- Turns the rotation of a small lead screw into a straight pull on a robot finger's ball-ended rod.
- Datum: z = 0 at the underside of the screw's bearing, z along the screw.
- Screw: stainless M2.3 × 0.4, ending at z = 23.3. Its lock nut reaches z = 4.8.
- Guide: 6 mm reamed bore in anodised aluminium, from z = 3 to 30.2.
- Ball rod: eye 6 mm across, ball 3 mm wide on a 2.02 mm pin along x. Drawn in, the pin stands at z = 31.5. Stroke 14 mm outward.
- Anti-rotation: a 2.02 mm pin points to -y, starting 1.35 mm from the screw's axis, and runs in a slot, its axis going from z = 11.3 to 25.3.
- Pull: 310 N moving, 380 N held.
- Greased thread, dry surroundings.
- 4,800 a year.

One turned piece can be nut, slider and clevis, which saves two joints in a 6 mm bore. Phosphor bronze suits it, since it slides on both the steel screw and the anodised guide.

The rod starts 0.5 mm above the lock nut. The thread is 4 mm long: at full stroke the rod's foot stands at z = 19.3, so the screw's end at 23.3 still fills it. Above the thread the bore opens to 2.5 mm to let the screw pass. About 11 mm of rod stays guided at full stroke.

A 3.1 mm slot takes the ball and reaches 3.4 mm below the pin, which clears the 3 mm eye radius. The cheeks beside the pin hole are the weakest section: 380 N / 4.8 mm² = 79 MPa.

Both pin holes are reamed to 2 mm for a press fit. The one for the anti-rotation pin goes right through, so nothing stops the pin: it must be pressed in only until its inner end is 1.35 mm from the axis, which leaves 0.2 mm to the screw.

The model, in FreeCAD:

```python
"""Finger push rod. Here z = 0 is its foot, which stands at the brief's z = 5.3 when drawn in."""

import FreeCAD as App
import Part
from FreeCAD import Vector

PRESS = 2
PLAY = 0.1
CLEVIS = 3.1
SCREW_D = 2.3
ROD_D = 6
NUT = 4
KEY_AT = 6
FINGER_ROD = 26.2
FINGER_FORK = 3.4
X, Y, Z = Vector(1, 0, 0), Vector(0, 1, 0), Vector(0, 0, 1)
FAR = 200


def pin_hole(at, d, half):
    """A reamed hole right across a link."""
    return Part.makeCylinder(d / 2, 2 * half, Vector(half, *at), Vector(-1, 0, 0))


length = FINGER_ROD
fork = FINGER_FORK
key = Vector(0, -1, 0)
r = ROD_D / 2 - 0.02

# The seam faces +y, where the fork's slot clears it from the prongs
rod = Part.makeCylinder(r, length + 2.4).rotated(Vector(0, 0, 0), Z, 90)
rod = rod.makeChamfer(0.4, [e for e in rod.Edges if e.BoundBox.ZMin > length + 2])

screw = Part.makeCylinder(SCREW_D / 2, NUT)
bore = Part.makeCylinder(SCREW_D / 2 + PLAY, FAR - NUT, Vector(0, 0, NUT))
slot = Part.makeBox(CLEVIS, 2 * ROD_D, FAR - (length - fork), Vector(-CLEVIS / 2, -ROD_D, length - fork))
key_hole = Part.makeCylinder(PRESS / 2, ROD_D, key * (ROD_D / 2) + Z * KEY_AT, Y)

for tool in (screw, bore, slot, pin_hole((0, length), PRESS, ROD_D / 2), key_hole):
    rod = rod.cut(tool)

result = rod
Part.show(result)
```
